- Couples a gear wheel to a ten-turn potentiometer so that the wheel can slip at the potentiometer's end stops.
- Potentiometer shaft: plain, 6.35 mm. Its free end is the datum; the mounting bush begins 12.7 mm from it.
- Wheel: brass, bore 10 mm, 3 mm wide. It must lie between 5.7 and 9.6 mm from the datum, to meet its pinion.
- Also carried: a wave washer, 10.5 × 15 mm, working height 0.6 mm, force 40 N; a shim, 10 × 16 × 0.5 mm; a circlip for a 10 mm shaft, 1 mm thick.
- Slip torque up to 0.1 N m, rarely reached.
- The angle on the shaft must be adjustable at assembly.
- In grease. 4,000 a year.

Everything here is round and on one axis, so the hub is turned from free-cutting steel bar.

A head 15 mm across and 6 mm long does two jobs. Its rear face is the friction shoulder, as wide as the washer. Its side has room for an M3 set screw, with 4.3 mm of thread, which grips the plain shaft at any angle.

Behind it a 9.96 mm journal carries the wheel with 0.04 mm of play. The circlip groove, 9.6 mm in diameter, begins 4 mm behind the shoulder. Wheel, washer and shim then fill 3 + 0.6 + 0.5 = 4.1 mm up to the circlip, and the washer works at its 40 N.

The bore is reamed to 6.38 mm, which leaves 1.6 mm of wall under the groove. At 11.9 mm overall the hub stays clear of the potentiometer's bush.

CAD program (OpenSCAD, mm):

```openscad
// Clutch hub. The feedback wheel turns on its journal, and a wave washer presses it against the shoulder.

$fn = 96;
eps = 0.01;

RUN = 0.03;
LEAD_IN = 0.3;
M3 = 3;
// DIN 471 10 x 1
CLIP_T = 1;
GROOVE_D = 9.6;
GROOVE_W = 1.1;
POT_SHAFT_D = 6.35;
FEEDBACK_WHEEL_WIDTH = 3;
FEEDBACK_WHEEL_BORE = 10;
CLUTCH_HUB_D = 15;
CLUTCH_HUB_L = 6;
CLUTCH_END = 0.8;
WAVE_GAP = 0.6;
CLUTCH_SHIM_T = 0.5;
CLUTCH_JOURNAL_D = FEEDBACK_WHEEL_BORE - 0.04;
CLUTCH_GROOVE = CLUTCH_HUB_L + FEEDBACK_WHEEL_WIDTH + WAVE_GAP + CLUTCH_SHIM_T + CLIP_T - GROOVE_W;
CLUTCH_L = CLUTCH_GROOVE + GROOVE_W + CLUTCH_END;

module ring(outside, bore, length) {
    linear_extrude(length)
        difference() {
            circle(d = outside);
            circle(d = bore);
        }
}

module journal(d, length, chamfer) {
    rotate_extrude()
        polygon([
            [0, 0],
            [d / 2, 0],
            [d / 2, length - chamfer],
            [d / 2 - chamfer, length],
            [0, length]
        ]);
}

module countersunk_bore(d, length, sink) {
    translate([0, 0, -eps])
        cylinder(d = d, h = length + 2 * eps);
    translate([0, 0, length - sink])
        cylinder(r1 = d / 2, r2 = d / 2 + sink + eps, h = sink + eps);
}

difference() {
    union() {
        cylinder(d = CLUTCH_HUB_D, h = CLUTCH_HUB_L);
        journal(CLUTCH_JOURNAL_D, CLUTCH_L, LEAD_IN / 2);
    }
    translate([0, 0, CLUTCH_GROOVE])
        ring(CLUTCH_HUB_D, GROOVE_D, GROOVE_W);
    countersunk_bore(POT_SHAFT_D + RUN, CLUTCH_L, LEAD_IN);
    translate([0, 0, CLUTCH_HUB_L / 2])
        rotate([0, 90, 0])
            cylinder(d = M3, h = CLUTCH_HUB_D);
}
```
